The rotating platform of an optical stage sits on a bearing and carries two tilt stages. All heights are from the bench.

- Bearing: inner ring with 25 mm bore, from 15.85 to 23.85 mm. The fixed outer ring starts at 32 mm diameter.
- A retaining ring, M22 × 1, presses the inner ring up from below with 15 N m; its thread spans 1 to 15.85 mm.
- Bearing cover: 56 mm across, with screw heads up to 27.5 mm.
- Base: 84 mm rim, top at 23.7 mm, with a vernier that needs whole degrees beside it.
- Four M6 bench screws with 10 mm heads, on 50 × 25 mm in the base, must be reached from above.
- Tilt stage: flat underside at 32 mm, M4 screws on a 50 mm square, 3 mm dowels at ±22 mm.
- Payload 30 N, up to 38 mm off the axis.
- Dull and dark, for use near laser beams.
- 500 a year.

Any error between hub and dial shows up as a reading error, so hub, shoulder and dial are turned in one chucking from 6061-T6. The part is then milled and anodised black.

The 25 mm h6 hub ends 0.65 mm short of the bearing's lower face, so the retaining ring presses on the bearing and not on the hub. The 28 mm shoulder touches only the inner ring. A recess 58 mm across and 4 mm deep clears the cover's screw heads by 0.5 mm. The M4 threads lie outside it, in the full 8 mm.

All four bench screws lie √(25² + 12.5²) = 28 mm off the axis, so a single 11 mm hole can be turned over each in turn. The tilt stages cover this hole and must come off first.

The 83 mm rim has 360 lines, cut bright through the black. Twelve reamed 3 mm holes underneath index the dial while it is divided.

The model, in FreeCAD:

```python
"""Platform. z = 0 is the dial's underside, 24 mm above the bench."""

import FreeCAD as App
import Part
from FreeCAD import Vector
import math

COUNTERBORE = {3: 6, 4: 8, 6: 11}
EDGE, LEAD_IN = 0.5, 0.3
TICK_DEPTH, TICK_VEE = 0.15, 60  # lines 0.17 wide
TICK_HALF = TICK_DEPTH * math.tan(math.radians(TICK_VEE / 2))
GRID = 25  # hole spacing of the metric breadboard; sets the bench screws and the M4 threads
DOWEL_D = 3
DOWEL_R = 22
DOWEL_FIT = 0.02
BASE_H = 23.7
DIAL_D, DIAL_Z, DIAL_H = 83, 24, 8
HUB_D = 25
DRUM_D = 28
NIP = 0.15
HUB_L, HUB_END, HUB_THREAD, HUB_RELIEF = 7.5, 19, 22, (20.6, 1.5)
RECESS_D = 58
RECESS_H = 4
SETTINGS, SETTING_D, SETTING_R, SETTING_L = 12, 3, 37, 4  # pin holes that index the dial while it is divided
FOOT_HOLES = [(x * GRID, y * GRID / 2) for x in (-1, 1) for y in (-1, 1)]
HUB_Z = BASE_H + NIP - DIAL_Z  # the platform's shoulder
DIAL_TICKS = [(a, 3 if a % 5 else 4.7) for a in range(360)]  # angle, length
Z = Vector(0, 0, 1)


def four(x, y):
    return [(-x, -y), (x, -y), (x, y), (-x, y)]


BELOW = Vector(0, 0, -1)


def holes(points, facing, *steps):
    """Stepped holes in a face that looks the given way; each step is (diameter, depth)."""
    return [Part.makeCylinder(d / 2, depth, Vector(*p), facing * -1) for p in points for d, depth in steps]


def reamed(d, depth):
    return (d, depth), (round(d - 0.2, 1), depth + 0.5)


def engrave(places_and_lengths):
    """Vee lines, each along the z of its place; x is square to the face."""
    corners = [(TICK_DEPTH, 0), (0, TICK_HALF), (-TICK_DEPTH, 0), (0, -TICK_HALF)]
    profile = Part.Face(Part.makePolygon([Vector(x, y, 0) for x, y in corners + corners[:1]]))
    lines = []
    for place, length in places_and_lengths:
        line = profile.extrude(Vector(0, 0, length))
        line.Placement = place
        lines.append(line)
    return lines


def turned(outline):
    """A solid of revolution about z from its (diameter, z) corners."""
    points = [Vector(d / 2, 0, z) for d, z in outline]
    return Part.Face(Part.makePolygon(points + points[:1])).revolve(Vector(0, 0, 0), Z, 360)


def land(d, z0, z1, first=0, last=0):
    """Corners of one turned diameter from z0 up to z1, with a chamfer at either end."""
    corners = [(d - 2 * first, z0), (d, z0 + first), (d, z1 - last), (d - 2 * last, z1)]
    return list(dict.fromkeys(corners))


def solid(outline):
    return turned([(0, outline[0][1]), *outline, (0, outline[-1][1])])


HUB_OUTLINE = (land(HUB_THREAD, -HUB_END, -HUB_L - HUB_RELIEF[1], 0.7)
               + land(HUB_RELIEF[0], -HUB_L - HUB_RELIEF[1], -HUB_L) + land(HUB_D, -HUB_L, HUB_Z, LEAD_IN)
               + land(DRUM_D, HUB_Z, RECESS_H))
RECESS_OUTLINE = [(RECESS_D, RECESS_H), (RECESS_D, 0)]  # room for the bearing cover
DIAL_OUTLINE = land(DIAL_D, 0, DIAL_H, 0, EDGE)

platform = solid(HUB_OUTLINE + RECESS_OUTLINE + DIAL_OUTLINE)

setting_angles = [math.radians(i * 360 / SETTINGS) for i in range(SETTINGS)]
setting_points = [(SETTING_R * math.cos(a), SETTING_R * math.sin(a), 0) for a in setting_angles]
platform = platform.cut(
    holes([(x, y, 0) for x, y in four(GRID, GRID)], BELOW, (4, DIAL_H))
    + holes([(x, 0, 0) for x in (-DOWEL_R, DOWEL_R)], BELOW, (DOWEL_D - DOWEL_FIT, DIAL_H))
    + holes([(*FOOT_HOLES[0], 0)], BELOW, (COUNTERBORE[6], DIAL_H))
    + holes(setting_points, BELOW, *reamed(SETTING_D, SETTING_L)))

rim = App.Placement(Vector(DIAL_D / 2, 0, 0), App.Rotation())
platform = platform.cut(engrave(
    [(App.Placement(Vector(0, 0, 0), App.Rotation(Z, a)) * rim, length) for a, length in DIAL_TICKS]))

result = platform
Part.show(result)
```
